Under water, at the lower end of a litter conveyor, an idle roller turns at about 26 rpm on a fixed stainless axle 7.9 mm in diameter. Design the bearing for its ends. The roller is a plastic pipe 40 mm outside, 36.2 mm inside and 154 mm long, with a seat 37 mm in diameter and 9 mm deep in each end. The conveyor's side plates stand 3 mm beyond the pipe's ends. A belt 1 mm thick and 153 mm wide runs on the pipe, has to stay on it, and loads each end with about 50 N. Pond water, grit and leaves get everywhere, and the roller must empty itself when the boat is lifted out. Each boat takes two, which makes 20 a year.

Ball bearings would fill with grit down here. Acetal hardly swells in water and slides on stainless steel without grease, so the end piece is itself the bearing. Its 8 mm bore leaves 0.1 mm of play and is 10.5 mm long: 50 N on 84 mm² is 0.6 MPa.

It is turned with a spigot 37.08 mm in diameter and 8 mm long, pressed into the pipe. The light press is enough, because the side plates hold it captive: its 12 mm nose ends 0.5 mm from the plate and rubs there if the roller drifts. A flange 46 mm across stands 2 mm above the belt's back and guides it.

Sealing the roller would only trap water once it leaked. Five slots 9 mm wide let it flood and drain. They leave 3 mm of wall round the bore, about 4.5 mm between neighbours and 69% of the spigot's rim to grip the pipe. Round 9 mm holes on a radius of 11.5 mm wouldn't empty the roller: they would reach 16 mm from the axis and the pipe's bore lies at 18.1 mm, so 3 to 10 ml would stay behind, depending on where the roller stops. Each slot therefore runs out through the spigot's rim, and equally far out through the flange, to 20 mm from the axis. That leaves 3 mm of flange outside it. The two bushes are pressed in with their slots staggered by 36°, to within 5°. Wherever the roller stops, one slot then opens at least 18.2 mm below the axis, which is lower than the pipe's bore. With the slots in line, up to 1.6 ml could stay behind.

The model, in build123d:

```python
"""Foot bush."""

from build123d import *

FOOT_D = 40
FOOT_TUBE_SEAT = 37
FOOT_PLUG_L, FOOT_DRAINS, FOOT_DRAIN_D, FOOT_DRAIN_R = 8, 5, 9, (11.5, 15.5)  # the roller floods and drains through slots in its bushes; their round ends are centred on these radii
ROLLER_L = 154
PLUG_RIM = 3
PLUG_FLANGE_T = 2
FOOT_FLOAT = 0.5
SIDE_Y = 80
FOOT_AXLE_D = 8
FOOT_NOSE = 12
FOOT_SEAT = FOOT_TUBE_SEAT + 0.08


def turned(*profile):
    """A half section of (diameter, z) points, to revolve about z."""
    with BuildSketch(Plane.XZ) as section:
        Polygon(*[(d / 2, z) for d, z in profile], align=None)
    return section.sketch


def roller_end(roller, seat, length, bore, nose, play):
    """A plug whose flange keeps the belt on track; its shoulder lies on z = 0."""
    back, flange = ROLLER_L / 2 - SIDE_Y + play, roller + 2 * PLUG_RIM
    with BuildPart() as plug:
        revolve(turned((bore, back), (nose, back), (nose, -PLUG_FLANGE_T), (flange, -PLUG_FLANGE_T), (flange, 0), (seat, 0),
                       (seat, length), (bore, length)), Axis.Z)
        chamfer(plug.edges().filter_by(GeomType.CIRCLE).group_by(Axis.Z)[-1], 0.5)
    return plug.part


with BuildPart() as bush:
    add(roller_end(FOOT_D, FOOT_SEAT, FOOT_PLUG_L, FOOT_AXLE_D, FOOT_NOSE, FOOT_FLOAT))
    inner, outer = FOOT_DRAIN_R
    with BuildSketch():  # the slots run out past the pipe's bore; the two bushes are pressed in with theirs staggered by 36 degrees
        with PolarLocations((inner + outer) / 2, FOOT_DRAINS):
            SlotCenterToCenter(outer - inner, FOOT_DRAIN_D)
    extrude(amount=2 * FOOT_PLUG_L, both=True, mode=Mode.SUBTRACT)

result = bush.part
```
